- One half of a toy robot's forearm that fires a dart; it carries the release button.
- Datum: elbow centre; y to the muzzle, z = 0 the joint with the other half, the button at -z.
- Upper arm: enters 30° off the y axis. Its 14.3 mm journal lies from 8.35 to 11.5 mm from the elbow, with an O-ring that needs a 14.6 mm bore; an 18 mm collar lies inside.
- Dart: 6 mm across, on the axis.
- Plunger: ears 9 x 1.1 x 2.8 mm on the joint; front face at y = 7.8 cocked, moving 15 forward and 0.6 back.
- Spring: 4 mm, seated at y = -4.6, 5.8 N.
- Catch: 13.4 x 2 mm plate, y 9.6 to 11.6, from z = -8; slides 1.8 mm.
- Button: 6.6 mm, at y = 10.6; ears 8.6 mm across.
- Muzzle: 25.4 mm, flange 27.1 mm at y 31.3 to 32.85, with 1.7 mm keyways.
- Other half: two 4.6 mm screw bosses at x = -10.2, y = -5 and 24, their tips at z = -1.3; tapping screws 2.2 x 8 mm with 4.2 mm heads.
- 70 N pull at the elbow. 100,000 a year.

Everything inside has to be laid in and then trapped, so this half is an open tray. It is moulded in ABS, and every guide is a rib or notch that draws straight out at the joint.

Two ribs 6.4 mm apart form the barrel, and a keel between them carries the 6 mm dart. Slots 0.7 mm deep in the ribs' edges take the plunger's ears. They run from y = 4.4 to 22.8, so their ends stop the plunger and it can never fly out. A cross rib at y = -4.6 seats the spring. Short rails guide the catch at both edges with 0.1 to 0.2 mm of play a side.

The button's hole is 7 mm wide, too small for the ears, so the button stays in.

The skin is 1.5 mm, but the wall round the upper arm is 3 mm because it carries the whole forearm. The keel runs on into the muzzle's keyway and stops it from turning. Two wells take the screw heads.

The part in CadQuery (millimetres):

```python
"""Launcher outer."""

import math
import cadquery as cq

WALL, RIB, DRAFT = 1.5, 1.2, 1
LEAN = 2  # draft of the sculpted skins at their seams
PLAY = 0.15  # a side, between mouldings that run or are trapped
FAR = 45  # posts and ribs are drawn this long and end in the skin
BOSS_D, CLEAR_D = 4.6, 2.5
WELL_D, WELL_TUBE_D, WELL_FLOOR, SPIGOT = 5, 7.2, 1.5, 1.2
POST_DRAFT = 0.6
JOURNAL_BORE = 14.6
ELBOW_FACE = 11.5
ELBOW_WALL = 3
ELBOW_COLLAR_T = 2.2
ELBOW_END = ELBOW_FACE - ELBOW_WALL - PLAY - ELBOW_COLLAR_T
BEND = 30
MITRE_R, MITRE_SLOPE = 9.6, 24  # the flat round the upper arm, and how the forearm falls away from it
PANEL = 0.5
LAUNCHER_ROWS = [(-17, -14.6, 15.2, 14, 2.5), (-4, -15.2, 15.6, 14.8, 2.4), (14, -15.2, 15.4, 15.1, 2.3), (35, -15.6, 15.6, 15.6, 2.15)]
LAUNCHER_ENDS = 6, 1.8
LAUNCHER_SCREWS = [(-10.2, -5, -1.3), (-10.2, 24, -1.3)]
SLEEVE = [(-20, -9), (20, -9), (20, 13), (13.4, 13), (10.8, 16.2), (5, 16.2), (2.4, 13), (-20, 13)]
FIN = [(6.5, 22, 1), (12.5, 20, 1), (13, 28.5, 1), (9.5, 32.4, 1), (6.5, 31, 1)]
PADS, PAD = [(-3, 17, 3, 32.5, 1), (10.4, -3, 13, 11.5, 0.6)], 1.4
BARS = [(2, 14.5, 4.4, 1.1), (18.5, 31, 2.4, 0.7)]  # along the front: from, to, width, height
MUZZLE_D = 25.4
MUZZLE_Y0 = 31.3
CHANNEL, EAR_SLOT = 3.2, 0.7  # half width of the barrel and of the slots beside it
SPRING_SEAT, TAIL_Y, STROKE, OVERTRAVEL = -4.6, 7.8, 15, 0.6
PLUNGER_L = 3.2
LAUNCH_SPRING_D = 4
CATCH_Y = 9.6
CATCH_T = 2
CATCH_X = 6.7
CATCH_Z = -8
CATCH_PLAY = 0.1
BUTTON_D, BUTTON_Z = 6.6, -12.2
BUTTON_EARS, BUTTON_WAIST = 4.3, BUTTON_Z - 1.1  # reach of its ears, and the floor of their pocket, where its bore is narrowest


def outline(points, inset=0.0, z=0.0):
    """A closed wire through corners (x, y) or (x, y, radius), moved inward by inset."""
    spots = [cq.Vector(p[0], p[1], z) for p in points]
    turn = math.copysign(1, sum(a.x * b.y - a.y * b.x for a, b in zip(spots, spots[1:] + spots[:1])))
    corners = []
    for k, p in enumerate(points):
        come = (spots[k] - spots[k - 1]).normalized()
        go = (spots[(k + 1) % len(spots)] - spots[k]).normalized()
        left = cq.Vector(-come.y - go.y, come.x + go.x, 0) * (1 / (1 + come.dot(go)))
        at, bend = spots[k] + left * (inset * turn), math.copysign(1, come.cross(go).z)
        if len(p) < 3 or not p[2]:
            corners.append([at])
            continue
        r = max(p[2] - inset * turn * bend, 0.2)
        run, centre = r * math.sqrt(left.dot(left) - 1), at + left * (r * bend)
        corners.append([at - come * run, centre - left.normalized() * (r * bend), at + go * run])
    edges = []
    for here, there in zip(corners, corners[1:] + corners[:1]):
        if len(here) > 1:
            edges.append(cq.Edge.makeThreePointArc(*here))
        edges.append(cq.Edge.makeLine(here[-1], there[0]))
    return cq.Wire.assembleEdges(edges)


def oblong(x0, y0, x1, y1, r=0):
    return [(x0, y0, r), (x1, y0, r), (x1, y1, r), (x0, y1, r)]


def taper(length, draft=DRAFT):
    return abs(length) * math.tan(math.radians(draft))


def prism(points, z0, z1, draft=DRAFT):
    """The outline at z0, narrowing toward z1 by the draft; a negative draft widens it."""
    wires = [outline(points, 0, z0), outline(points, taper(z1 - z0, draft), z1)]
    return cq.Workplane(obj=cq.Solid.makeLoft(wires, True))


def turned(profile, x=0, y=0):
    """A profile of corners (r, z), revolved about the upright axis at x, y."""
    return cq.Workplane("XZ", origin=(x, y, 0)).polyline(profile).close().revolve(360, (0, 0), (0, 1))


def peg(d, z0, z1, x=0, y=0, draft=POST_DRAFT):
    """A round of diameter d at z0, narrowing toward z1 by the draft."""
    return turned([(0, z0), (d / 2, z0), (d / 2 - taper(z1 - z0, draft), z1), (0, z1)], x, y)


def section(y, x0, x1, high, n, base, keystone):
    """Points on half an outline across the body, from x1 over the crest to x0. n: 2 is an ellipse, 4 nearly square."""
    middle, half, points = (x0 + x1) / 2, (x1 - x0) / 2, []
    lean = min(taper(high, LEAN), 0.5 * half)
    for k in range(41):
        c, s = math.cos(k * math.pi / 40), abs(math.sin(k * math.pi / 40))
        r = (abs(c) ** n + s**n) ** (-1 / n)
        points.append(cq.Vector(middle + (half - lean * s * r) * c * r, y + keystone * high * s * r, base - high * s * r))
    return points


def skinned(sections):
    """A solid under one smooth skin through the sections, with flat ends."""
    skin = cq.Face.makeSplineApprox(sections, tol=0.012, minDeg=3)
    first, left, right, last = sorted(skin.Edges(), key=lambda e: e.Center().y)
    near, far = [cq.Edge.makeLine(e.startPoint(), e.endPoint()) for e in (first, last)]
    flats = [cq.Face.makeFromWires(cq.Wire.assembleEdges(edges)) for edges in ([first, near], [last, far], [left, near, right, far])]
    return cq.Workplane(obj=cq.Solid.makeSolid(cq.Shell.makeShell([skin, *flats])))


def closed(row, following, depth):
    """Rows that close an end over depth, flat with an edge of that radius."""
    rows = []
    for f in (0.12, 0.25, 0.4, 0.55, 0.7, 0.8, 0.87, 0.93, 0.97, 0.99, 1):
        share = depth * (1 - math.sqrt(1 - f**2)) / (following[0] - row[0])
        y, x0, x1, crest, n = (a + share * (b - a) for a, b in zip(row, following))
        edge = abs(depth) * (1 - f)
        rows.append((y, x0 + edge, x1 - edge, crest - edge, n))
    return rows


def even(rows, pitch=0.8):
    """Rows at even steps, on curves that pass through the given ones and never overshoot them."""
    steps = [math.hypot(b[0] - a[0], max(abs(v - u) for u, v in zip(a[1:4], b[1:4]))) for a, b in zip(rows, rows[1:])]
    rates = [[(v - u) / h for u, v in zip(a, b)] for a, b, h in zip(rows, rows[1:], steps)]
    slopes = [rates[0], *([2 * p * q / (p + q) if p * q > 0 else 0 for p, q in zip(a, b)] for a, b in zip(rates, rates[1:])), rates[-1]]
    out, count = [], round(sum(steps) / pitch)
    for i in range(count):
        s, k = i * sum(steps) / (count - 1), 0
        while k < len(steps) - 1 and s > steps[k]:
            s, k = s - steps[k], k + 1
        t, h = s / steps[k], steps[k]
        out.append([(1 + 2 * t) * (1 - t) ** 2 * a + t * (1 - t) ** 2 * h * p + t * t * (3 - 2 * t) * b + t * t * (t - 1) * h * q
                    for a, b, p, q in zip(rows[k], rows[k + 1], slopes[k], slopes[k + 1])])
    return out


def within(bodies, room):
    """What of each body lies in the room."""
    return cq.Workplane().newObject([piece for body in bodies for piece in body.intersect(room).solids().vals()])


def well_tube(x, y, z):
    """The post that carries a screw's head, from the skin up to the boss at z, which its spigot centres."""
    return peg(WELL_TUBE_D, z + SPIGOT, z - FAR, x, y, -POST_DRAFT)


def well(x, y, z):
    """The room in that post: for the boss's tip, the shank, and the head with its driver."""
    seat, mouth = z - WELL_FLOOR, BOSS_D / 2 + 0.1
    return turned([(0, z + SPIGOT + 0.1), (mouth + 0.35, z + SPIGOT + 0.1), (mouth, z + SPIGOT - 0.4), (mouth, z), (CLEAR_D / 2, z), (CLEAR_D / 2, seat),
                   (WELL_D / 2, seat), (WELL_D / 2 + taper(FAR, POST_DRAFT), seat - FAR), (0, seat - FAR)], x, y)


def at_elbow(shape):
    """Places a shape in the forearm, at the elbow, with its y up the upper arm."""
    return shape.rotate((0, 0, 0), (0, 0, 1), 180 + BEND)


def lengthwise_bore(d, y0, y1):
    return cq.Workplane("ZX").workplane(offset=y0).circle(d / 2).extrude(y1 - y0)


def mitre(wall):
    face, reach = ELBOW_FACE - wall, MITRE_R - wall / 4
    profile = [(0, face + 0.2), (reach, face), (reach + 30, face - taper(30, MITRE_SLOPE)), (reach + 30, 50), (0, 50)]
    return at_elbow(cq.Workplane("ZY").polyline(profile).close().revolve(360, (0, 0), (0, 1)))


def launcher_hull(wall):
    """Half of a smooth body along y through the launcher's rows, reaching a little past its seam.
    With wall it is the room inside; with a negative wall, a layer that stands proud."""
    near = zip(LAUNCHER_ROWS[:1] + LAUNCHER_ROWS[:-1], LAUNCHER_ROWS[1:] + LAUNCHER_ROWS[-1:])
    rows = [(r[0], *(r[i] + way * wall * math.hypot(1, (b[i] - a[i]) / (b[0] - a[0])) for i, way in ((1, 1), (2, -1), (3, -1))), r[4])
            for r, (a, b) in zip(LAUNCHER_ROWS, near)]
    for way, radius in zip((1, -1), LAUNCHER_ENDS):
        first, *rest = rows[::way]
        first = (first[0] + way * wall, *first[1:])
        rows = (closed(first, rest[0], way * max(radius - wall, 1)) + rest)[::way]
    y0, y1, past = rows[0][0], rows[-1][0], 0.6 + 0.3 * wall
    return skinned([section(y, x0, x1, crest + past, n, past, taper(1, LEAN) * (y0 + y1 - 2 * y) / (y1 - y0))
                    for y, x0, x1, crest, n in even(rows)])


def launcher_form(wall):
    return launcher_hull(wall).cut(mitre(wall))


def rib(x0, y0, x1, y1, edge=0):
    return prism(oblong(x0, y0, x1, y1), -edge, -20, -POST_DRAFT)


end, catch_middle = LAUNCHER_ROWS[-1][0], CATCH_Y + CATCH_T / 2
front = LAUNCHER_ROWS[1][2]
beyond = cq.Workplane().box(240, 240, 120, centered=(True, True, False))  # all past the seam

# the skin, with its sleeve, pads and bars
half = launcher_form(0)
half = half.union(within([prism(SLEEVE, 1, -20)], launcher_hull(-PANEL)).cut(mitre(0.3)))
pads = [oblong(*pad) for pad in PADS] + [FIN]
half = half.union(within([prism(p, -2, -20) for p in pads], launcher_hull(-PAD)))
for y0, y1, high, proud in BARS:
    half = half.union(prism(oblong(front - 1.4, y0, front + proud, y1, 0.4), 0.3, -high, 2))
half = half.cut(launcher_form(WALL)).cut(beyond)

# ribs and posts, which end inside the middle of the wall
barrel = [rib(hand * CHANNEL, SPRING_SEAT - RIB / 2, hand * (CHANNEL + RIB), MUZZLE_Y0 - 0.4) for hand in (1, -1)]
barrel += [rib(-CHANNEL - 0.5, SPRING_SEAT - RIB, CHANNEL + 0.5, SPRING_SEAT), rib(-0.55, SPRING_SEAT - 0.5, 0.55, MUZZLE_Y0 + 1.3, CHANNEL)]
barrel += [rib(-0.45, SPRING_SEAT - 0.4, 0.45, TAIL_Y - PLUNGER_L - 1, LAUNCH_SPRING_D / 2 + 0.3)]  # keeps the spring off the catch
collar = at_elbow(prism(oblong(-20, ELBOW_END - 0.4, 20, 20), -20, 1, -POST_DRAFT))
barrel = [part.cut(collar) for part in barrel]  # room for the upper arm's collar
guide = CATCH_X + CATCH_PLAY
barrel += [rib(hand * (guide + 0.1), CATCH_Y - RIB, hand * (guide + RIB), CATCH_Y + CATCH_T + RIB) for hand in (1, -1)]  # the catch slides between these
# thickens the flat round the upper arm, which carries the whole forearm
barrel.append(at_elbow(prism(oblong(-20, ELBOW_FACE - ELBOW_WALL, 20, ELBOW_FACE + 1), 0, -20, -0.5)))
barrel += [well_tube(*s) for s in LAUNCHER_SCREWS]
half = half.union(within(barrel, launcher_form(WALL / 2).union(beyond)))

# room for the catch, the plunger's ears, the elbow, the muzzle, the button and the screws
ear_y0, ear_y1 = TAIL_Y - PLUNGER_L + 0.4 - OVERTRAVEL, TAIL_Y + STROKE
cuts = [
    prism(oblong(-CATCH_X + 0.5, CATCH_Y - PLAY, CATCH_X - 0.5, CATCH_Y + CATCH_T + 0.05), CATCH_Z, 0.5, -POST_DRAFT),
    cq.Workplane(origin=(0, (ear_y0 + ear_y1) / 2, -EAR_SLOT)).rect(10, ear_y1 - ear_y0).extrude(1 + EAR_SLOT),
    at_elbow(lengthwise_bore(JOURNAL_BORE, ELBOW_FACE - ELBOW_WALL - 0.4, ELBOW_FACE + 3)),
    lengthwise_bore(MUZZLE_D + 2 * PLAY, end - WALL - 0.5, end + 3),
    peg(BUTTON_D + 0.4, BUTTON_WAIST, -25, 0, catch_middle, -POST_DRAFT),
    peg(BUTTON_D + 0.4, BUTTON_WAIST, 1, 0, catch_middle, -POST_DRAFT),
    *(well(*s) for s in LAUNCHER_SCREWS),
    prism(oblong(-1.8, catch_middle - BUTTON_EARS - 0.6, 1.8, catch_middle + BUTTON_EARS + 0.6), BUTTON_WAIST, -1, -POST_DRAFT),
]
for tool in cuts:
    half = half.cut(tool)

result = half
```
